The bottom of a cargo drone's centre frame lies under a 686 × 700 mm canopy and carries two 95 × 270 mm battery packs, side by side at its centre. From there, with the nose toward −y, it takes six arms, every 60° from +x (M5 at radii 224 and 274, ±10 across), leg heads at (±185, ±230) (four M4 on the x and y lines of a 28.3 circle), cradle posts M6 (±150, ±195), battery posts M5 (0, ±145), frame posts M4 (radius 251) and 20 × 2 wall tabs (radius 238, ±50) midway between arms; at ±30° and ±150°, bus posts M4 (radius 178) and open 60 × 96 wells (radius 313) with M3 rods on 44 × 110; gimbal M4 on 56 × 24 about (0, −326), camera M3 (±12, −330), radio M3 (−82 and −62, −294) and a 30 mm grommet (62, −284). Each arm pulls outward with 2.9 kN; 100 a year.

Everything hangs from this sheet, so the arm pull decides its thickness. Four screws share 2.9 kN, and each bears on 5 × 2.5 mm: 725 / 12.5 = 58 MPa. That suits 2.5 mm 7075-T6.

At 100 a year a laser cuts the outline and every hole in one setting, without a tool, and the flat part is then anodised. The outline follows the canopy a little inside its edge, with 12 mm corner radii. Only beside the four leg heads does it stand out, by up to 14 mm, so that each head bears on the sheet all round.

Material comes out where webs are enough. Six 66 mm square windows under the packs save about 0.18 kg and leave webs 20 and 32 mm wide. Openings of 56 × 92 mm continue the four wells, and two of 100 × 56 mm let air out at the tail. Screw holes have normal clearance, 5.5 mm for M5, so that the many neighbours can line up. The wall slots are 0.3 mm larger than the tabs.

CAD program (CadQuery, mm):

```python
"""Lower plate."""

import math
import cadquery as cq

ARM_ANGLES = [60 * k for k in range(6)]
BAY_ANGLES = [a + 30 for a in ARM_ANGLES]
LOBE_ANGLES = [-30, 30, 150, 210]
CORNERS = [(1, -1), (1, 1), (-1, 1), (-1, -1)]
CLEAR = {2.5: 2.9, 3: 3.4, 4: 4.5, 5: 5.5, 6: 6.6}  # clearance holes
CANOPY_CORNER_R = 12
NOSE_Y, NOSE_HALF, CHEEK = 350, 92, (152, 326)
FLANK_X, LOBE_R, LOBE_HALF, LOBE_ROOT = 296, 362, 68, 296
WELL_R = 313
WELL_L = 60
WELL_W = 96
PLATE_T = 2.5
SPACER_R = 251
WALL_R = 238
WALL_T = 2
TAB_W = 20
TAB_AT = 50
PACK_W = 95
PACK_PLAY = 3
PACK_X = (PACK_W + PACK_PLAY) / 2
PACK_POST_Y = 145
BUS_R = 178
RADIO_AT = (-72, -294)
RADIO_HOLES = [(-10, 0), (10, 0)]
EYE_Y = -330
EYE_HOLES = [(-12, 0), (12, 0)]
GROMMET_AT, GROMMET_D = (62, -284), 30
ROD_GRID = (44, 110)
HINGE_R = 395
ROOT_RIBS = (-171, -121)
ROOT_SCREW_Y = 10
LEG_TOP = (185, 230)
LEG_SCREWS = 20
HOOP_AT = (150, 195)
GIMBAL_Y = -326
GIMBAL_HOLES = (56, 24)


def sin(degrees):
    return math.sin(math.radians(degrees))


def cos(degrees):
    return math.cos(math.radians(degrees))


def tan(degrees):
    return math.tan(math.radians(degrees))


def polar(r, degrees, across=0):
    """The point r out along a ray, and so far to its left."""
    return r * cos(degrees) - across * sin(degrees), r * sin(degrees) + across * cos(degrees)


def turned(degrees, x, y=0):
    """The place x, y in a frame turned about the centre."""
    return cq.Location((0, 0, 0), (0, 0, 1), degrees) * cq.Location((x, y, 0))


def grid(x, y):
    """The corners of a centred rectangle."""
    return [(i * x / 2, j * y / 2) for i, j in CORNERS]


def mirrored(quarter):
    """A whole outline from its corners with x and y above 0, anticlockwise."""
    return [*quarter, *[(-x, y) for x, y in quarter[::-1]], *[(-x, -y) for x, y in quarter], *[(x, -y) for x, y in quarter[::-1]]]


FLANK_Y = (FLANK_X - polar(0, 30, -LOBE_HALF)[0]) * tan(30) + polar(0, 30, -LOBE_HALF)[1]
ROOT_SCREWS = [polar(HINGE_R + x, a, s * ROOT_SCREW_Y) for a in ARM_ANGLES for x in ROOT_RIBS for s in (-1, 1)]
SPACERS = [polar(SPACER_R, a) for a in BAY_ANGLES]
BUS_POSTS = [polar(BUS_R, a) for a in LOBE_ANGLES]
RODS = [polar(WELL_R + x, a, y) for a in LOBE_ANGLES for x, y in grid(*ROD_GRID)]
LEG_SCREW_AT = [(i * LEG_TOP[0] + x, j * LEG_TOP[1] + y) for i, j in CORNERS for x, y in (polar(LEG_SCREWS / 2, 45 + a, LEG_SCREWS / 2) for a in range(0, 360, 90))]
POSTS = [(i * HOOP_AT[0], j * HOOP_AT[1]) for i, j in CORNERS]
PACK_POSTS = [(0, -PACK_POST_Y), (0, PACK_POST_Y)]
GIMBAL_SCREWS = [(x, GIMBAL_Y + y) for x, y in grid(*GIMBAL_HOLES)]
NOSE_SCREWS = [*[(RADIO_AT[0] + x, RADIO_AT[1] + y) for x, y in RADIO_HOLES], *[(x, EYE_Y + y) for x, y in EYE_HOLES]]
WALL_SLOTS = [turned(a, WALL_R, s * TAB_AT) for a in BAY_ANGLES for s in (-1, 1)]

lobe, half = LOBE_R - 2, LOBE_HALF - 2
plan = [(FLANK_X - 2, FLANK_Y + 1), polar(lobe, 30, -half), polar(lobe, 30, half), polar(LOBE_ROOT + 16, 30, half), (CHEEK[0] - 1, CHEEK[1] - 2), (NOSE_HALF, NOSE_Y - 2)]
plate = cq.Workplane("XY").polyline(mirrored(plan)).close().extrude(PLATE_T).edges("|Z").fillet(CANOPY_CORNER_R)

wells = (
    cq.Workplane("XY")
    .pushPoints([turned(a, WELL_R) for a in LOBE_ANGLES])
    .box(WELL_L - 4, WELL_W - 4, 3 * PLATE_T)
    .edges("|Z")
    .fillet(8)
)
# windows under the battery pads
windows = cq.Workplane("XY").rarray(2 * PACK_X, 86, 2, 3).box(66, 66, 3 * PLATE_T).edges("|Z").fillet(10)
# the tail's air outlets
outlets = cq.Workplane("XY").pushPoints([(-60, 300), (60, 300)]).box(100, 56, 3 * PLATE_T).edges("|Z").fillet(12)
slots = cq.Workplane("XY").pushPoints(WALL_SLOTS).box(WALL_T + 0.3, TAB_W + 0.3, 3 * PLATE_T)
plate = plate.cut(wells).cut(windows).cut(outlets).cut(slots)

for d, places in ((CLEAR[3], RODS + NOSE_SCREWS), (CLEAR[4], SPACERS + BUS_POSTS + LEG_SCREW_AT + GIMBAL_SCREWS), (CLEAR[5], ROOT_SCREWS + PACK_POSTS), (CLEAR[6], POSTS), (GROMMET_D, [GROMMET_AT])):
    holes = cq.Workplane("XY").pushPoints(places).circle(d / 2).extrude(PLATE_T)
    plate = plate.cut(holes)

result = plate
```
